When a treatment chair's seat tilts 20 degrees, knees up, a gap opens between it and the fixed cover below. Design the front closure that moves with the seat, 150 a year. All sizes are from the hip axis at mid-width, with the seat level. The seat pan's underside is 15 mm below. Its two side plates, 8 mm thick, have inner faces at 162 and reach 57 below where they pass the closure. The fixed front panel's inner face is 406 ahead, its top edge 24 below; it is notched 54 wide down to 131 below for the leg drive, and 18 wide down to 62 below for each side plate. Side shields, which turn with the seat, stand at 208.5 beside the closure. A leg drive with lugs 33 mm wide, centred 55 to the right, works through the closure and reaches 104 below there. An upright actuator 36 mm across stands on the midline, 347 ahead. The seat's cross beam, its front face 378 ahead, reaches 124 below. With the lift down, a cover tier with walls about 200 out rises to 160 below. It carries no load beyond a hand's push.

Only a surface rolled about the hip axis keeps its distance from the panel while the seat turns. I use 1.5 mm DC01 sheet at 400 mm radius, which leaves 6 mm to the panel and 0.7 mm to the seat's cross beam. It is cut flat by laser, rolled, and welded to the seat pan and side plates.

It runs from the pan to 27 degrees below level. After 20 degrees of tilt its lower edge is still 24 mm below the panel's top, except at the panel's notches. At 414 mm wide it leaves about 1.5 mm to each shield.

The cut-outs follow the neighbours: 8.3 mm slots for the side plates, and a 44 mm slot for the leg drive's lugs. The lower corners end at 23 degrees, above the cover tier, which leaves about 3 mm open there at full tilt. A 48 mm relief to 22 degrees clears the upright actuator; at full tilt it leaves an opening about 10 mm high there, which I accept.

The panel's notches ask for more. At full tilt an edge at 27 degrees is 49 mm below the axis. Alone it would leave a hole 54 mm wide and 82 mm high under the leg drive, where a hand could reach the moving drives, and one of 18 by 13 mm at each side plate; the 44 mm slot would also stay open above and below the leg drive.

In line with the side plates the edge therefore runs to 29.5 degrees. At full tilt it is 66 mm below there, 4 mm past the notch's floor. Behind that floor a gap of about 12 mm to the panel stays open, which lets a fingertip in; the nearest drive is 85 mm to the side. The seat itself is the danger there: as it comes down, each side plate closes to 5 mm above the notch's floor, and the pan to 9 mm above the panel's top, and either can crush a finger. The panel therefore needs a warning sign at its top edge, and whoever lowers the seat must first see that hands are clear.

A strip of artificial leather, 1 mm thick and 60 mm wide, closes the leg drive's slot and notch. It is glued to the apron's painted front with contact adhesive, from the pan to the lower edge, and slit down its middle from 25 to 120 mm below for the drive. Fingers pushed into the slit can still part it beside the drive.

From the lower edge the strip runs on to the floor of the notch, which lies 429 mm ahead because the panel slopes forward there. It has to span up to 91 mm, so it has 95 mm of free length; with the lift down the slack may rest on the cover tier. A steel bar of 60 by 10 by 3 mm, tapped for two M4 screws, clamps its foot to the panel's inside, so that a hand can't push it aside. I ask the front panel's designer for two 4.5 mm holes for these screws, 36 mm apart and 7 mm below the notch's floor.

The part in FreeCAD (millimetres):

```python
"""Apron. Rolled about the hip; it turns with the seat and covers the front between the shields, but for its cut-outs."""

import math
import FreeCAD as App
import Part
from FreeCAD import Vector

SIDES = (-1, 1)  # right first
THIN = 1.5
SEAT_PAN = 5
PLATE = 8
ACTUATOR_Y = 55
PAN_TOP = -10
SEAT_UNDER, SEAT_INNER = PAN_TOP - SEAT_PAN, 162
SHIELD_R = 400
APRON_HALF, APRON_END = 207, -29.5  # its angle about the hip, in line with the side plates
APRON_SIDE_SLOT, APRON_LEG_SLOT = (PLATE + 0.3, -8.3), (44, -19)  # width, and the angle at which it ends; a glued strip of artificial leather covers the leg slot
APRON_RELIEF, APRON_CORNER = (48, -22), (48, -23)  # likewise from below, for the tilt actuator and the tiers
APRON_EDGE = (308, -27)  # likewise, the lower edge between the side plates' notches
APRON_START = math.degrees(math.asin(SEAT_UNDER / (SHIELD_R - THIN)))


def apron_sector(radius, middle, wide, start, end):
    sector = Part.makeCylinder(radius, wide, Vector(0, 0, middle - wide / 2), Vector(0, 0, 1), start - end)
    sector.rotate(Vector(0, 0, 0), Vector(0, 0, 1), -start)
    sector.rotate(Vector(0, 0, 0), Vector(1, 0, 0), -90)  # its axis onto y, its angles downwards from x
    return sector


apron = apron_sector(SHIELD_R, 0, 2 * APRON_HALF, APRON_START, APRON_END)
apron = apron.cut(Part.makeCylinder(SHIELD_R - THIN, 2 * APRON_HALF, Vector(0, -APRON_HALF, 0), Vector(0, 1, 0)))
for y, (wide, end) in (*[(side * (SEAT_INNER + PLATE / 2), APRON_SIDE_SLOT) for side in SIDES], (-ACTUATOR_Y, APRON_LEG_SLOT)):
    apron = apron.cut(apron_sector(SHIELD_R + THIN, y, wide, 0, end))
for y, (wide, start) in (*[(side * APRON_HALF, APRON_CORNER) for side in SIDES], (0, APRON_EDGE), (0, APRON_RELIEF)):
    apron = apron.cut(apron_sector(SHIELD_R + THIN, y, wide, start, APRON_END - 1))

result = apron.removeSplitter()
Part.show(result)
```
